One of two frame plates of a prosthetic hand, on the little finger's side. X runs forward from the wrist seam, Y to the back of the hand, Z towards the thumb side from the plate's seat.

- Wrist base: disc up to x 2.8, one screw head at y 0 up to x 3.15; dowels 2 mm at (5, ±7.5); M3 screws from below at (5.8, ±11.5).
- Grip drive: 22 mm case through (19, 1); M2 screws ±7 and ±12.3 from there.
- Shaft bush 6 mm: (34.75, 1).
- Finger pin 4 mm: (54.2, 19.14), 223 N shared with the other plate.
- Thrust pad, M2: (42.6, 19.2).
- Stop post 5.5 mm: (50.83, 1.77), 940 N in plane.
- Lead grommet 4.5 mm: (32.3, 10).
- Thumb pin 4 mm: (51.5, -22), held at z 15 to 18; 160 N in use, 280 N in overload.
- 600 a year.

All but one of the holes lie in one plane, so this is a 3 mm 6061 sheet cut by laser. Only the thumb pin is held 15 mm higher, and I bend an arm up to it instead of adding a bracket and its joint.

The arm is 15 mm wide and rises at 80 degrees. At that slope the rise takes 11.9 mm of length with its two bends; at 45 degrees it would take 19.6 and push the arm's root 7.7 mm towards the 22 mm bore. The bends have an inner radius of 4 mm and are made in temper T4, then the plate is aged to T6.

Beside the arm's root the outline has a notch of 2.5 mm radius that runs out in one of 6 mm, where the thumb's load stretches the edge.

The rear edge lies at x 3 and is hollowed by 0.5 mm at y 0, clear of the screw head. Dowel, drive, bush and finger pin holes are reamed in one jig, because the gears' centres depend on them.

CAD program (CadQuery, mm):

```python
"""Far plate."""

from math import acos, atan2, cos, degrees, dist, radians, sin, tan
import cadquery as cq


def polar(radius, angle, centre=(0, 0)):
    return centre[0] + radius * cos(radians(angle)), centre[1] + radius * sin(radians(angle))


def bearing_of(start, end):
    return degrees(atan2(end[1] - start[1], end[0] - start[0]))


CASE_D = 22
FLANGE_HOLES = [(x, y) for x in (-7, 7) for y in (-12.3, 12.3)]
MOTOR_PINION, WHEEL, PINION, SECTOR = (0.5, 14, 0.2, 0.05), (0.5, 49, -0.2, 0.05), (0.7, 10, 0.4, 0.03), (0.7, 66, -0.4, 0.03)
MOTOR_AT = (19, 1)
WHEEL_AT = polar(WHEEL[0] * (MOTOR_PINION[1] + WHEEL[1]) / 2, 0, MOTOR_AT)
FINGER_LINE = 43
FINGER_AT = polar(SECTOR[0] * (PINION[1] + SECTOR[1]) / 2, FINGER_LINE, WHEEL_AT)
THUMB_AT = (51.5, -22)
STOP_R = 17.7
STOP_ANGLE = 259
POST_PILOT = (5.5, 2.6)
STOP_AT = polar(STOP_R, STOP_ANGLE, FINGER_AT)
PLATE_T = 3
FAR_SCREWS = [(5.8, y) for y in (-11.5, 11.5)]
FAR_DOWELS = [(5, y) for y in (-7.5, 7.5)]
DOWEL_D = 2
ARM_WAY, ARM_RISE, ARM_SLOPE, ARM_RADIUS, ARM_FLAT, ARM_R = -20, 15, 80, 4, 4, 5.5  # a steep crank keeps the notch beside the arm away from the drive's bore
ARM_ROOT, ARM_W, ARM_CORNER_R, ARM_NOTCH_R, ARM_BLEND_R = 16, 15, 4, 2.5, 6  # the corner is on the arm's palm side, the notch and its run-out on the other
ARM_NOTCH = polar(ARM_R + ARM_NOTCH_R, ARM_WAY + 90, polar(-ARM_ROOT, ARM_WAY, THUMB_AT))
ARM_BLEND = polar(ARM_BLEND_R - ARM_NOTCH_R + 0.2, 0, ARM_NOTCH)  # the notch runs out in a wide curve on the side that the pinch stretches
ARM_CORNER = polar(ARM_W - ARM_R - ARM_CORNER_R, ARM_WAY - 90, polar(-3, ARM_WAY, THUMB_AT))
FAR_EAR_R, PAD_SCREW_AT = 4.7, (42.6, 19.2)
HEAD_RELIEF = [(4, 6, 1), (-26.5, 0, -30), (4, -6, 1)]  # over a base screw, whose ISO 7046 head stands up to 0.35 proud
FAR_OUTLINE = [(4, -13.8, 1), (*ARM_CORNER, ARM_CORNER_R), (*THUMB_AT, ARM_R), (*ARM_NOTCH, -ARM_NOTCH_R), (*ARM_BLEND, -ARM_BLEND_R), (*STOP_AT, 6.2), (61, 11, -4),
               (*FINGER_AT, FAR_EAR_R), (47.4, 24.2, -2.5), (*PAD_SCREW_AT, 2.8), (32, 22.4, -6), (4, 15.3, 1), *HEAD_RELIEF]
LEAD_HOLE_AT = (32.3, 10)
LEAD_HOLE_D = 4.5
PIN_D = 4
BUSH_D = 6


def outline(circles):
    """The closed wire round a counter-clockwise ring of circles that are joined by their tangents."""
    pairs = list(zip(circles, circles[1:] + circles[:1]))
    normals = [bearing_of(a, b) - degrees(acos((a[2] - b[2]) / dist(a[:2], b[:2]))) for a, b in pairs]
    wire = cq.Workplane("XY").moveTo(*polar(circles[0][2], normals[-1], circles[0]))
    for k, (a, b) in enumerate(pairs):
        before, after = normals[k - 1], normals[k]
        turn = (after - before) % 360 - (360 if a[2] < 0 else 0)
        wire = wire.threePointArc(polar(a[2], before + turn / 2, a), polar(a[2], after, a))
        wire = wire.lineTo(*polar(b[2], after, b))
    return wire.close()


def crank_corners(rise, slope, radius, flat):
    """Where the middle of a cranked plate turns, measured back from the pivot in its ear."""
    upper = -flat - (radius + PLATE_T / 2) * tan(radians(slope / 2))
    return upper - rise / tan(radians(slope)), upper


def cranked(way, rise, slope, radius, flat, width):
    """A strip of plate along a way through the thumb pivot, whose end is raised by two bends."""
    first, second = crank_corners(rise, slope, radius, flat)
    lean = PLATE_T / 2 * tan(radians(slope / 2))
    under, over = radius + PLATE_T, radius
    side = cq.Sketch().polygon([
        (-70, 0), (first + lean, 0), (second + lean, rise), (10, rise),
        (10, rise + PLATE_T), (second - lean, rise + PLATE_T), (first - lean, PLATE_T), (-70, PLATE_T), (-70, 0),
    ])
    for x, y, r in [(first + lean, 0, under), (second + lean, rise, over),
                    (second - lean, rise + PLATE_T, under), (first - lean, PLATE_T, over)]:
        side = side.vertices(cq.selectors.NearestToPointSelector((x, y, 0))).fillet(r).reset()
    plane = cq.Plane((*THUMB_AT, 0), xDir=(*polar(1, way), 0), normal=(*polar(1, way - 90), 0))
    return cq.Workplane(plane).placeSketch(side).extrude(width / 2, both=True)


def arm_strip():
    """The part of the far plate's outline that is cranked."""
    return (
        cq.Workplane(cq.Plane((*THUMB_AT, 0), xDir=(*polar(1, ARM_WAY), 0), normal=(0, 0, 1)))
        .center(-ARM_ROOT, ARM_R + 0.5 - (ARM_W + 1))
        .box(ARM_ROOT + 10, ARM_W + 1, PLATE_T + ARM_RISE, centered=False)
    )


strip = arm_strip()
arm = (
    outline(FAR_OUTLINE)
    .extrude(PLATE_T + ARM_RISE)
    .intersect(strip)
    .intersect(cranked(ARM_WAY, ARM_RISE, ARM_SLOPE, ARM_RADIUS, ARM_FLAT, 2 * ARM_W))
)
plate = outline(FAR_OUTLINE).extrude(PLATE_T).cut(strip).union(arm)

top = cq.Workplane("XY", origin=(0, 0, PLATE_T))
plate = (
    plate.copyWorkplane(top)
    .pushPoints([MOTOR_AT]).hole(CASE_D, PLATE_T)
    .pushPoints([WHEEL_AT]).hole(BUSH_D, PLATE_T)
    .pushPoints([FINGER_AT]).hole(PIN_D, PLATE_T)
    .pushPoints([STOP_AT]).hole(POST_PILOT[0], PLATE_T)
    .pushPoints(FAR_DOWELS).hole(DOWEL_D, PLATE_T)
    .pushPoints([LEAD_HOLE_AT]).hole(LEAD_HOLE_D, PLATE_T)
    .pushPoints(FAR_SCREWS).hole(3, PLATE_T)
    .pushPoints([PAD_SCREW_AT] + [(MOTOR_AT[0] + x, MOTOR_AT[1] + y) for x, y in FLANGE_HOLES]).hole(2, PLATE_T)
    .copyWorkplane(cq.Workplane("XY", origin=(0, 0, PLATE_T + ARM_RISE)))
    .pushPoints([THUMB_AT]).hole(PIN_D, PLATE_T)
)

result = plate
```
